Please design the middle reduction gear of a small robot's gearbox. It turns freely on a fixed 2 mm steel pin, between a post below and a boss in the lid 7.4 mm above that post. Count heights from the post's top.

A nylon pinion with 19 teeth drives it, axis 23.4 mm away, teeth from 3.8 to 7.8 mm. It drives a nylon gear with 80 teeth, axis 29.7 mm away on the opposite side, teeth from 0.4 to 3.4 mm. All teeth are module 0.6 at 20°.

It runs at about 650 rpm, greased, for 90 minutes at a time. The torque is 12 mN m in normal running and at most 53 when the motor stalls. The gearbox is closed, but the air is damp. One per robot, 100,000 robots a year.

The two centre distances fix the teeth: 59 on the driven wheel and 19 on the pinion under it. Both mates are nylon, so I take acetal, which runs well against it and hardly swells in damp air. Wheel and pinion are moulded as one piece.

The pinion is 4 mm long and covers the big gear's 3 mm face with some to spare. At stall it carries 53 / 5.7 = 9.3 N. Near a tooth's tip this acts 1.25 mm above the root, which is 0.91 mm thick before its corners are rounded, so over the 3 mm face it makes 6 x 9.3 x 1.25 / (3 x 0.91²) = 28 MPa, under half of acetal's strength of about 65. But sharp corners at the roots can double that stress and start a crack. So the pinion's roots have a radius of 0.2 mm, with which the stress rises by about half only, to 42 MPa. The big gear's tips stay 0.15 mm above the bottom of the gaps, and clear the radius. The wheel's teeth carry 53 / 17.7 = 3 N on roots 1.27 mm thick, which makes under 5 MPa, so their corners stay sharp. The wheel is 3 mm wide. Together they are 7 mm high, which leaves 0.4 mm of end play.

Thick sections would sink and spoil the teeth. So a groove from below leaves a 1.6 mm web and a 1.8 mm rim in the wheel, and a second groove hollows the pinion round its hub. The bore is 2.2 mm, free on the pin.

CAD program (FreeCAD, mm):

```python
"""Second gear. The wheel stands on z = 0, and the pinion hangs under it.

With the gear resting on its post, z = 0 lies 4 mm above the post's top.
"""

import math
import FreeCAD as App
import Part
from FreeCAD import Vector

THIN = 1.8  # the wheel's rim, under the teeth
FINE_DRAFT = 0.6  # degrees, on the grooves' sides
MODULE = 0.6
PRESSURE_ANGLE = 20
BACKLASH = 0.12
ROOT_CORNER_R = 0.2  # at the pinion's tooth roots, where sharp corners could start a crack
PINION_TEETH, WHEEL_TEETH = 19, 59
FACE_W = 3
PINION_W = 4
WEB = 1.6
PIN_BORE_D = 2.2


def polar(r, angle, z):
    return Vector(r * math.cos(math.radians(angle)), r * math.sin(math.radians(angle)), z)


def holes(places, d, z0, z1):
    return [Part.makeCylinder(d / 2, z1 - z0, Vector(x, y, z0)) for x, y in places]


def lead_ins(places, d, z, way, size=0.4):
    """Chamfers at the mouths of holes that run from z, up (1) or down (-1)."""
    return [Part.makeCone(d / 2 + size, d / 2, size, Vector(x, y, z), Vector(0, 0, way)) for x, y in places]


def half_tooth(teeth, r):
    """Half the angle, in radians, that an involute tooth takes at radius r."""
    involute = lambda a: math.tan(a) - a
    pitch_r, pressure = MODULE * teeth / 2, math.radians(PRESSURE_ANGLE)
    return (math.pi * MODULE - BACKLASH) / (4 * pitch_r) + involute(pressure) - involute(math.acos(min(1, pitch_r * math.cos(pressure) / r)))


def gear(teeth, z, width, corner_r=0):
    """A spur gear that stands on z, with a tooth on +x. corner_r rounds the corners at the teeth's roots."""
    pitch_r = MODULE * teeth / 2
    root, tip = pitch_r - 1.25 * MODULE, pitch_r + MODULE
    foot = max(root, pitch_r * math.cos(math.radians(PRESSURE_ANGLE)))

    def at(r, side, k):
        return polar(r, 360 * k / teeth + side * math.degrees(half_tooth(teeth, r)), z)

    rim = []
    for k in range(teeth):
        if foot > root:
            rim.append(Part.LineSegment(at(root, -1, k), at(foot, -1, k)))
        rim.append(Part.Arc(at(foot, -1, k), at((foot + tip) / 2, -1, k), at(tip, -1, k)))
        rim.append(Part.LineSegment(at(tip, -1, k), at(tip, 1, k)))
        rim.append(Part.Arc(at(tip, 1, k), at((foot + tip) / 2, 1, k), at(foot, 1, k)))
        if foot > root:
            rim.append(Part.LineSegment(at(foot, 1, k), at(root, 1, k)))
        rim.append(Part.LineSegment(at(root, 1, k), at(root, -1, k + 1)))
    solid = Part.Face(Part.Wire([curve.toShape() for curve in rim])).extrude(Vector(0, 0, width))
    if corner_r:
        corners = [
            e for e in solid.Edges
            if abs(e.CenterOfMass.z - (z + width / 2)) < 0.01
            and math.hypot(e.CenterOfMass.x, e.CenterOfMass.y) < root + 0.01
        ]
        solid = solid.makeFillet(corner_r, corners)
    return solid


def cored(inner_d, outer_d, z0, z1):
    """A ring groove between hub and rim."""
    lean = (z1 - z0) * math.tan(math.radians(FINE_DRAFT))
    outer = Part.makeCone(outer_d / 2, outer_d / 2 - lean, z1 - z0, Vector(0, 0, z0))
    inner = Part.makeCone(inner_d / 2, inner_d / 2 + lean, z1 - z0, Vector(0, 0, z0))
    return outer.cut(inner)


RIM_BORE_D = MODULE * (WHEEL_TEETH - 2.5) - 2 * THIN

part = gear(WHEEL_TEETH, 0, FACE_W)
part = part.cut(cored(MODULE * (PINION_TEETH + 3), RIM_BORE_D, 0, FACE_W - WEB))
part = part.fuse(gear(PINION_TEETH, -PINION_W, PINION_W, ROOT_CORNER_R)).removeSplitter()
part = part.cut(cored(4.6, 7, -PINION_W, 0))
for tool in holes([(0, 0)], PIN_BORE_D, -PINION_W, FACE_W) + lead_ins([(0, 0)], PIN_BORE_D, -PINION_W, 1, 0.3):
    part = part.cut(tool)

result = part.removeSplitter()
Part.show(result)
```
